Each jaw of a small sampling gripper consists of two identical flat plates, with the moving arms between them. Design that plate; a year's need is 40.

Datum is the rear pivot, x towards the tip; the jaw closes towards −y. A second pivot lies at (21, −8.5). Both turn on sleeves 4.95 mm in diameter. The arms between the plates are 6 mm thick, and the outer faces of a pair may lie up to 12.6 mm apart. The two jaws meet at y −19.4, and the tips should reach 44 mm ahead of the rear pivot.

The jaws pick up leaves and pebbles, so they must pinch thin things at the tip and not let round ones slip. One jaw may take 33 N at its tip, shared by its two plates, which puts 120 N on the second pivot. Grit and damp are normal.

The 12.6 mm over a pair, less the 6 mm arm, leaves 3.3 mm for each plate, so 3 mm sheet fits with some float. I laser-cut it from acrylic, chosen within 0.15 mm of its thickness to keep that float. The pivots are reamed to 5 mm for smooth turning.

The plate is deepest round the second pivot, about 14 mm. There the tip's 16.5 N per plate, 23 mm away, bends it with only some 4 MPa. Towards the tip it tapers to 6 mm, which lets the jaw get at small things on the ground.

The last 12 mm of the jaw's edge has teeth 0.9 mm deep at 4 mm pitch, to hold pebbles. That edge also leans back by 0.3 mm from tip to root, so the tips touch first and can pinch a leaf. The outer corners are rounded against chipping.

CAD program (FreeCAD, mm):

```python
"""Gripper finger. One of the two plates of a finger; its jaw lies toward -y."""

import math
import FreeCAD as App
import Part
from FreeCAD import Vector


def sin(degrees):
    return math.sin(math.radians(degrees))


GEAR_MODULE = 2
GEAR_TEETH = 14
GEAR_Y = GEAR_MODULE * GEAR_TEETH / 2
LINK_L = 31
LINK_OFFSET = (21, -8.5)
JAW_SHUT = 10
JAW_TOE_IN = 0.3
JAW_Y = GEAR_Y + LINK_L * sin(JAW_SHUT)
FINGER_L, FINGER_T = 44, 3
PIVOT_HOLE = 5


def holes(points, d):
    """Round holes through the plate, as solids to cut."""
    return [Part.makeCylinder(d / 2, FINGER_T + 2, Vector(x, y, -FINGER_T / 2 - 1)) for x, y in points]


def outline(*points):
    """A polygon face; a third number rounds that corner."""
    corners = [Vector(p[0], p[1], 0) for p in points]
    arcs = []
    ends = []  # where each corner starts and stops
    for i, p in enumerate(points):
        corner = corners[i]
        if len(p) < 3:
            ends.append((corner, corner))
            arcs.append(None)
            continue
        radius = p[2]
        u = (corners[i - 1] - corner).normalize()
        v = (corners[(i + 1) % len(corners)] - corner).normalize()
        half = u.getAngle(v) / 2
        setback = radius / math.tan(half)
        start, stop = corner + u * setback, corner + v * setback
        middle = corner + (u + v).normalize() * (radius / math.sin(half) - radius)
        ends.append((start, stop))
        arcs.append(Part.Arc(start, middle, stop).toShape())

    edges = []
    for i, arc in enumerate(arcs):
        edges.append(Part.LineSegment(ends[i - 1][1], ends[i][0]).toShape())
        if arc:
            edges.append(arc)
    return Part.Face(Part.Wire(edges))


x, y = LINK_OFFSET
teeth = [(FINGER_L - 2 * k, JAW_TOE_IN * k / 6 - JAW_Y + 0.9 * (k % 2)) for k in range(7)]
face = outline((-6, 8.5, 5), (x + 3, y + 6, 10), (FINGER_L, 6 - JAW_Y, 2), *teeth, (x - 4, y - 5.5, 5), (-6, -4.5, 5))
face.translate(Vector(0, 0, -FINGER_T / 2))
finger = face.extrude(Vector(0, 0, FINGER_T))
finger = finger.cut(holes([(0, 0), LINK_OFFSET], PIVOT_HOLE))

result = finger
Part.show(result)
```
